- Front and top of a closed chamber, in which the beam of a 1 W ultraviolet laser works, and the seat of a screen's hood. Plastic of flame class UL 94 V-0.
- Datum: x from the centreline, y to the rear from the upright front below the nose, z from the bench. The front leans back 7.5 degrees from y -32, z 168; "up" is measured along it from there.
- Hood in front: M3 threads at x -158.6 and -36.6, up 13 and 230. A hinge plate 3 mm thick behind it fills x -157.6 to -51.6, up 146 to 210.
- The hood runs back over the top to y 212 and leaves a gap there 149 mm wide, from z 435 to 450.5.
- A steel wall closes the right side at x -20.2; its front flange takes the right-hand hood screws. Next to it a deck cover carries the nose on from x -19.8; its deck lies at z 202, and from y 186 its back wall rises to z 435.
- Left panel: outer face at x -175, from y 44.4, up to z 420. Slot 5.2 x 2.8 mm at x -165.5, z 390.
- Trim below ends at z 118.5, stepping to 137 between x -51 and -36. The lid starts at y 212.4, top z 435.
- A 16 mm button at x -97, y -15, under the nose.
- 200 a year.

Neighbours close the right side and most of the left, so this cover can be a shell open to the rear. I mould it in ABS of flame class V-0, 3 mm thick, and lay it 3 degrees askew both ways in the mould for draft.

The leaning front has a window of 112 x 70 mm, 3 mm larger all round than the hinge plate, so the plate can lie against the hood. Window and screw holes are cut along the mould's pull and not square to the face, which saves slides. Only the button's hole is drilled afterwards.

The hood screws pass through from inside. The right-hand pair also clamps the steel wall's flange, so the same screws hold hood, cover and wall together. On the left a tongue in the panel's slot keeps cover and panel in line, sideways and in height. It doesn't hold against a pull to the front; the right-hand screws and the steel wall take that alone. At the rear edge an upright web 148.5 mm wide closes the end of the hood.

CAD program (build123d, mm):

```python
"""Tower cover."""

import functools
import math
from build123d import *

HALF, REAR = 175, 460
SKIRT_Z, TOP_Z, HOOD_Z = 18, 435, 453
WALL = 3
SEAM = 0.4
CORNER_R = 10
INSIDE_R, ROOT_R, CREASE_RUN_OUT = WALL / 2, WALL / 4, 0.1  # the rounds where two walls of a moulded cover meet, and at the root of a rib or lug
SPLIT_X = -20  # between tower and deck
SIDE_Y, SHOULDER_Y = 44, 212  # where the steel covers begin
LID_Z = 420
NOSE_Y, NOSE_Z, NOSE_R, CREASE_Z, LEAN = -32, 168, 14, 152, 7.5
BAND_Z = 80
BAND_LEFT_Z = 118.5
BAND_RIGHT_Z = 137
BAND_STEP_X = (-51, -36)
BUTTON_X, BUTTON_Y, BUTTON_D = (-97, 76), -15, 16
TONGUES = {1: [(SIDE_Y, 60), (SIDE_Y, 142), (SHOULDER_Y, 390)], -1: [(SIDE_Y, 60), (SIDE_Y, 390)]}  # hold each side panel's front edge
TONGUE_X, TONGUE_W, TONGUE_L, RIB = 165.5, 4, 5, 1.8
DRAFT = 0.55
TOWER_TILT = (3, 0, 3)
HOOD_X = -97.6
HOOD_W = 150.5
HOOD_PROUD = 9
HOOD_R = 24
HOOD_WALL = 2.5
HOOD_SCREWS = [(x, up) for x in (-61, 61) for up in (13, 230)]
BACKING_X = (-60, 46)
BACKING_UP = (146, 210)
CLEAR = {2: 2.4, 3: 3.4, 4: 4.5, 5: 5.5}
RIGHT = (1, 0, 0)
FRONT = (0, -1, 0)
CUT, KEEP = Mode.SUBTRACT, Mode.INTERSECT
ON = (Align.CENTER, Align.CENTER, Align.MIN)
FACE = Plane((HOOD_X, NOSE_Y, NOSE_Z), x_dir=RIGHT, z_dir=(0, -math.cos(math.radians(LEAN)), math.sin(math.radians(LEAN))))
NOSE_FALL = (NOSE_Z - CREASE_Z) / -NOSE_Y
BUTTONS = [Plane((x, BUTTON_Y, CREASE_Z - BUTTON_Y * NOSE_FALL), x_dir=RIGHT, z_dir=(0, -NOSE_FALL, -1)) for x in BUTTON_X]


def about(middle, size):
    return middle - size / 2, middle + size / 2


def level(points, z):
    return [(x, y, z) for x, y in points]


def block(x, y, z, mode=Mode.ADD):
    with Locations((sum(x) / 2, sum(y) / 2, sum(z) / 2)):
        Box(abs(x[1] - x[0]), abs(y[1] - y[0]), abs(z[1] - z[0]), mode=mode)


def outline(shape):
    """A sketch through corners (u, v) or (u, v, radius)."""
    with BuildSketch(mode=Mode.PRIVATE) as sketch:
        points = [c[:2] for c in shape]
        turning = sum(a[0] * b[1] - a[1] * b[0] for a, b in zip(points, points[1:] + points[:1]))
        Polygon(*(points if turning > 0 else points[::-1]), align=None)
        for u, v, radius in (c for c in shape if len(c) > 2):
            fillet(sketch.vertices().sort_by_distance((u, v, 0))[0], radius)
    return sketch.sketch


def corners(u, v):
    return [(u[0], v[0]), (u[1], v[0]), (u[1], v[1]), (u[0], v[1])]


def oblong(u, v, radius):
    return [(*corner, radius) for corner in corners(u, v)]


def prism(axis, span, shape, mode=Mode.ADD):
    """An outline or sketch in (y, z), (x, z) or (x, y), extruded along x, y or z."""
    plane = {"x": Plane.YZ.offset(min(span)), "y": Plane.XZ.offset(-max(span)), "z": Plane.XY.offset(min(span))}[axis]
    return extrude(plane * (outline(shape) if isinstance(shape, list) else shape), abs(span[1] - span[0]), dir=plane.z_dir, mode=mode)


def rod(d, length, points, way, mode=Mode.ADD):
    with Locations(*[Plane(p, z_dir=way) for p in points]):
        Cylinder(d / 2, length, align=ON, mode=mode)


def drill(d, depth, points, way):
    rod(d, depth, points, way, CUT)


def face_y(z, out=0):
    """The tower's leaning face at height z, or a face parallel to it further out."""
    return NOSE_Y + (z - NOSE_Z) * math.tan(math.radians(LEAN)) - out / math.cos(math.radians(LEAN))


@functools.cache
def front_hull(inset):
    """The fascia with its round corners, and the nose that slopes out above it. Outside, the crease between them is rounded, and runs out on the flat sides."""
    half, start = HALF - inset if inset else HALF + CREASE_RUN_OUT, NOSE_Y - 8
    low = CREASE_Z - start * NOSE_FALL + inset * math.hypot(1, NOSE_FALL)
    with BuildPart() as hull:
        prism("z", (SKIRT_Z - inset, HOOD_Z), [(-half, inset, CORNER_R - inset), (half, inset, CORNER_R - inset), (half, REAR), (-half, REAR)])
        nose = outline([(-half, low, NOSE_R - inset), (half, low, NOSE_R - inset), (half, HOOD_Z + 30), (-half, HOOD_Z + 30)])
        extrude(Plane.XZ.offset(-start) * nose, 62, dir=Vector(0, 1, -NOSE_FALL).normalized())
        if not inset:
            block(about(0, 2 * HALF), (start, REAR), (SKIRT_Z, HOOD_Z), KEEP)
            fillet([e for e in hull.edges() if (e.center() - (0, 0, CREASE_Z)).length < 0.1], INSIDE_R)
    return hull.part


def round_hollow(hollow, wall_x):
    """Rounds the corner that runs along the nose, and on round the inner face of the side wall at wall_x."""
    on_wall = [e for e in hollow.edges() if abs(e.center().X - wall_x) < 0.01 and e.center().Z > NOSE_Z + NOSE_R and e.center().Y < SHOULDER_Y]
    fillet(on_wall, INSIDE_R)


def tower_outline(inset, end):
    top = TOP_Z - inset
    return [(face_y(BAND_Z, -inset), BAND_Z), (end, BAND_Z), (end, top), (face_y(top, -inset), top, HOOD_R - HOOD_PROUD - inset)]


def below_band_top(inset=0):
    left, right, (a, b) = BAND_LEFT_Z - inset, BAND_RIGHT_Z - inset, BAND_STEP_X
    return [(-HALF - 1, 0), (HALF + 1, 0), (HALF + 1, right), (b + inset / 2, right, 8 - inset), (a + inset / 2, left, 8 + inset), (-HALF - 1, left)]


def pull(tilt):
    """The way that a cover's cavity leaves it, when it lies in the mould turned by tilt."""
    return (Rot(*tilt).inverse() * Pos(FRONT)).position


def drawn(x, y, z, tilt, mode=Mode.ADD):
    """A rib whose tip has the section x, z at the rear of y; it runs forward along the mould's pull, with draft."""
    length, way = y[1] - y[0], pull(tilt)
    more, tip = length * math.tan(math.radians(DRAFT)), Plane.XZ.offset(-y[1])
    root = Pos(way * (length / -way.Y)) * (tip * outline(corners((x[0] - more, x[1] + more), (z[0] - more, z[1] + more))))
    loft([tip * outline(corners(x, z)), root], ruled=True, mode=mode)


def gusset(hollow, side, y, z, tilt):
    """Cut from a cover's hollow, it leaves the rib that carries a tongue, with round roots."""
    drawn(sorted((side * (TONGUE_X - TONGUE_W / 2 - 2), side * (HALF + 5))), (y - 60, y), about(z, RIB), tilt, CUT)
    fillet([e for e in hollow.edges(Select.NEW) if e.length > 2 * RIB], ROOT_R)


def tongue(side, y, z, tilt):
    drawn(about(side * TONGUE_X, TONGUE_W), (y - 1, y + TONGUE_L), about(z, RIB - 0.2), tilt)


def button_hole(button):
    drill(BUTTON_D + 0.3, WALL + 2, [button.offset(1).origin], -button.z_dir)


@functools.cache
def tower_skin():
    half = HOOD_W / 2 - HOOD_WALL + 1.5
    with BuildPart() as part:
        prism("x", (-HALF, SPLIT_X - SEAM / 2), tower_outline(0, SHOULDER_Y))
        add(front_hull(0), mode=KEEP)
        prism("y", (SHOULDER_Y - HOOD_WALL, SHOULDER_Y), oblong(about(HOOD_X, 2 * half), (TOP_Z - 5, HOOD_Z - HOOD_WALL - 0.2), 1.5))  # closes the hood's end
        fillet(part.edges().filter_by(Axis.X).sort_by_distance((HOOD_X, SHOULDER_Y - HOOD_WALL, TOP_Z))[0], INSIDE_R)
    return part.part


def tower_moulding():
    way = pull(TOWER_TILT)
    with BuildPart() as part:
        add(tower_skin())
        with BuildPart(mode=CUT) as hollow:
            prism("x", (-HALF, 0), tower_outline(WALL, SHOULDER_Y + 1))
            add(front_hull(WALL), mode=KEEP)
            round_hollow(hollow, WALL - HALF)
            for y, z in TONGUES[-1][1:]:
                gusset(hollow, -1, y, z, TOWER_TILT)
        prism("y", (-1, REAR), below_band_top(), CUT)
        block((-HALF - 1, -HALF + WALL), (SIDE_Y, REAR), (BAND_Z, LID_Z + SEAM), CUT)
        for y, z in TONGUES[-1][1:]:
            tongue(-1, y, z, TOWER_TILT)
        extrude(FACE.offset(1) * outline(oblong((BACKING_X[0] - 3, BACKING_X[1] + 3), (BACKING_UP[0] - 3, BACKING_UP[1] + 3), 8)), WALL + 2, dir=-way, mode=CUT)  # for the hinge plate
        drill(CLEAR[3] + 0.4, WALL + 2, [FACE.from_local_coords(p) + way * 2.5 for p in level(HOOD_SCREWS, -WALL / 2)], -way)
    return part.part


with BuildPart() as part:
    add(tower_moulding())
    button_hole(BUTTONS[0])

result = part.part
```
